Job: carry the bearings on which a robot's head and neck turn, under a fixed horizontal plate.

Heights are from the plate's upper face; the turning axis is vertical.

- Plate: 6 mm thick, 45.2 mm bore, four 4.5 mm holes on a 55 mm circle.
- Two 6805 bearings (25 × 37 × 7) with a 25 mm spacer between their outer rings. The stack's top is flush with the plate's upper face, where a cover ring clamps it.
- A 38 mm locknut turns with the shaft; its upper face is 45 mm down.
- A 28 mm motor hangs under the plate, 50 mm from the axis.
- Load: 25 N of weight and a sideways push of 28 N, 224 mm above the middle of the lower bearing, which puts about 196 N on the upper one. If someone lifts the robot by its head, 200 N pulls upward.
- 300 a year, indoors.

Both bearings must share one axis, so I want their seat bored through in a single cut. A turned sleeve gives that. The loads are small and 6061 aluminium keeps the part light.

The bore is 37 mm and reaches down to 39 mm below the plate's upper face, the nominal height of the stack. Below it a lip with a 34 mm bore carries the lower outer ring and leaves the inner one free. The sleeve ends 43 mm down, 2 mm above the locknut.

Each bearing may be 0.12 mm narrow, so the stack can lie 0.24 mm too low for the cover ring to clamp it. At assembly, steel shims on the upper outer ring therefore bring it 0.02 to 0.12 mm above the plate. Steps of 0.1 mm are fine enough for that, and about 130 N from each screw bends the ring, 2 mm of steel, down onto the plate. The spigot ends 0.5 mm below the plate's upper face. That is 0.26 mm under the lowest stack, so it holds up neither ring nor shims. The shims measure 35 × 45 mm, which keeps them about 3 mm off the inner ring. They are laid centrally to the plate's bore, and a little grease holds them until the ring is screwed down.

Outside it is 45 mm across, which leaves a 4 mm wall. The top 5.5 mm is the spigot that centres it in the plate. Under the plate stands a flange, 65 mm across and 8 mm thick, with four M4 threads. Screws from above can then clamp cover ring, plate and housing together. The flange stays 3.5 mm clear of the motor.

I machine the lower end first. Spigot, flange face and bearing seat follow in one chucking, so they run true to each other.

The model, in OpenSCAD:

```openscad
// Pan housing. z is the height over the floor; the plate's upper face lies at z = 741.

$fn = 96;

PLATE_T = 6;
NECK_Z = 735;
PAN_Z = NECK_Z + PLATE_T;
PAN_BEARING = [25, 37, 7];
PAN_SPAN = 25;
PAN_HOUSING_D = 45;
PAN_PCD = 55;
FLANGE_T = 8;
HOLE_D = 4;
eps = 0.1;

PAN_SEAT = PAN_Z - 2 * PAN_BEARING[2] - PAN_SPAN;  // the lower bearing stands here
SPIGOT_TOP = PAN_Z - 0.5;  // under the lowest bearing stack; shims on the upper outer ring reach up to the cover ring
PAN_HOUSING = [
    [17.5, PAN_SEAT - 4],
    [22, PAN_SEAT - 4],
    [PAN_HOUSING_D / 2, PAN_SEAT - 3.5],
    [PAN_HOUSING_D / 2, NECK_Z - FLANGE_T],
    [32.2, NECK_Z - FLANGE_T],
    [32.5, NECK_Z - FLANGE_T + 0.3],
    [32.5, NECK_Z - 0.3],
    [32.2, NECK_Z],
    [PAN_HOUSING_D / 2, NECK_Z],
    [PAN_HOUSING_D / 2, SPIGOT_TOP - 0.5],
    [22, SPIGOT_TOP],
    [PAN_BEARING[1] / 2 + 0.5, SPIGOT_TOP],
    [PAN_BEARING[1] / 2, SPIGOT_TOP - 0.5],
    [PAN_BEARING[1] / 2, PAN_SEAT],
    [17, PAN_SEAT],
    [17, PAN_SEAT - 3.5]
];

// A piece of revolution about z, from its half section (r, z).
module turned(profile) {
    rotate_extrude()
        polygon(profile);
}

module pan_housing() {
    difference() {
        turned(PAN_HOUSING);
        for (k = [0:3])
            rotate([0, 0, 15 + 90 * k])
                translate([PAN_PCD / 2, 0, NECK_Z - FLANGE_T - eps])
                    cylinder(d = HOLE_D, h = FLANGE_T + 2 * eps);
    }
}

pan_housing();
```
